- Keeps mist out where a camera looks through the front wall of a robot's body.
- Datum: the camera's axis on the wall's outer face.
- Wall: painted 2 mm sheet, with a 22.4 mm hole for the camera's barrel (22 mm) and two 7.4 mm holes at x ±42 for its bosses (7 mm).
- A flat bezel, 114 × 33 mm, is screwed to the bosses, which stop it 1.0 mm off the wall.
- The seal has to close barrel and boss holes against that gap.
- No load except the bezel's squeeze; humid air, splashes, fertiliser.
- The bezel comes off now and then, and the seal should stay in place.
- Quantity: 50 a year.

The bosses fix the gap at 1.0 mm, so the seal must be thicker and soft. Closed-cell foam of 1.5 mm is squeezed by a third, which presses it against wall and bezel without bowing the bezel between its two screws. Open-cell foam would soak up the mist.

One flat piece closes all three holes against the gap. Its barrel hole is 20 mm, so that the foam grips the 22 mm barrel and keeps mist out along it. The bezel's hole is 22.4 mm, like the wall's; with the same hole in the foam, 0.2 mm of play all round the barrel would stay open through bezel, foam and wall. Its boss holes match the wall's, 7.4 mm, so no foam gets under the bosses and spoils the stop. The outline is 118 × 37 mm, 2 mm beyond the bezel on every side. The narrowest strip that the bezel squeezes, above and below the barrel, is 5.3 mm wide.

It is cut flat from self-adhesive sheet on the laser; 50 a year would not repay a cutting die. Its glued side goes on the wall, so it stays there when the bezel comes off.

CAD program (build123d, mm):

```python
"""Bezel gasket."""

from build123d import *

Z = Vector(0, 0, 1)
LOW = (Align.CENTER, Align.CENTER, Align.MIN)
EYE_D = 22
EYE_SCREWS = 84
BEZEL = (114, 33, 3)
BEZEL_RIM = 2
BEZEL_GASKET_T = 1.5
EYE_BOSS = 7
BARREL_GRIP = 2  # the foam's hole is this much smaller than the barrel, and grips it


def at(point, way=Z, across=None):
    """A place whose z axis points along way."""
    return Plane(point, x_dir=across, z_dir=way).location


def rods(points, way, d, length, mode=Mode.ADD):
    """Cylinders that start at the points and run along way."""
    with Locations(*[at(p, way) for p in points]):
        Cylinder(d / 2, length, align=LOW, mode=mode)


def holes(points, way, d, depth):
    rods(points, way, d, depth, Mode.SUBTRACT)


def both(size):
    return -size / 2, size / 2


def rounded(plane, w, h, r, centre=(0, 0)):
    with BuildSketch(plane) as sketch:
        with Locations(centre):
            RectangleRounded(w, h, r)
    return sketch.sketch


rim = BEZEL_RIM
t = BEZEL_GASKET_T
hole = EYE_BOSS + 0.4

with BuildPart() as plate:
    extrude(rounded(Plane.XY, BEZEL[0] + 2 * rim, BEZEL[1] + 2 * rim, 3 + rim), t)
    Hole((EYE_D - BARREL_GRIP) / 2)
    holes([(x, 0, 0) for x in both(EYE_SCREWS)], Z, hole, t)

result = plate.part
```
